A gearmotor steers a truck's drive wheel through this pinion and a ring gear of 108 teeth, module 3, 20° pressure angle, with 189 mm between the axes. The motor's 20 mm shaft reaches 29.5 mm past a 26 mm shoulder, has a slot for a 6 x 6 x 25 mm key, and ends in an M6 thread for a clamping washer; the ring's teeth are 28 mm wide and begin 1 mm from the shoulder's plane. Peak torque is 600 N m at the ring, in both directions, the gears run behind a guard, and 150 pinions are needed a year.

The centre distance settles the teeth: 189 = 3 x (108 + z) / 2, so z = 18. That gives a ratio of 6, and 18 teeth at 20° are just enough to avoid undercutting.

At the peak the teeth carry 600 / 0.162 = 3.7 kN. Over 28 mm of shared width this bends their roots with about 143 MPa. C45 bears that, and induction hardening protects the flanks against wear.

The pinion is 30 mm long. It overlaps the ring by 1 mm at each end, and stands 0.5 mm past the shaft, so the washer clamps the pinion and not the shaft's end. The keyway is 2.8 mm deep, which leaves over 10 mm of steel below the tooth roots. The teeth are thinned by 0.2 mm for backlash, so that the gears don't bind.

The part in CadQuery (millimetres):

```python
"""Steering pinion. The washer bears on z = 0; the chamfered end, z = 30, sits against the motor shaft's shoulder."""

import math
import cadquery as cq

KEY_W = 6
KEY_HUB = 2.8
KEYED_D = 20
MODULE = 3
PINION_TEETH = 18
BACKLASH = 0.2
PINION_H = 30


def gear(teeth):
    """The outline of an involute spur gear, 20 degrees, with a tooth on +x."""
    pitch = MODULE * teeth / 2
    base, root, tip = pitch * math.cos(math.radians(20)), pitch - 1.25 * MODULE, pitch + MODULE
    involute = lambda r: math.tan(a := math.acos(min(base / r, 1))) - a
    half = lambda r: (math.pi * MODULE / 2 - BACKLASH) / (2 * pitch) + involute(pitch) - involute(r)
    polar = lambda r, a: (r * math.cos(a), r * math.sin(a))
    step = 2 * math.pi / teeth

    wire = cq.Workplane("XY").moveTo(*polar(root, half(root) - step))
    for k in range(teeth):
        a = k * step
        wire = (
            wire.lineTo(*polar(root, a - half(root)))
            .lineTo(*polar(base, a - half(base)))
            .threePointArc(polar(pitch, a - half(pitch)), polar(tip, a - half(tip)))
            .lineTo(*polar(tip, a + half(tip)))
            .threePointArc(polar(pitch, a + half(pitch)), polar(base, a + half(base)))
            .lineTo(*polar(root, a + half(root)))
        )
    return wire.close()


keyway = cq.Workplane("XY").box(KEYED_D / 2 + KEY_HUB, KEY_W, PINION_H, centered=(False, True, False))

result = (
    gear(PINION_TEETH)
    .extrude(PINION_H)
    .faces(">Z")
    .workplane(origin=(0, 0, 0))
    .cskHole(KEYED_D, KEYED_D + 2 * 0.5, 90)
    .cut(keyway)
)
```
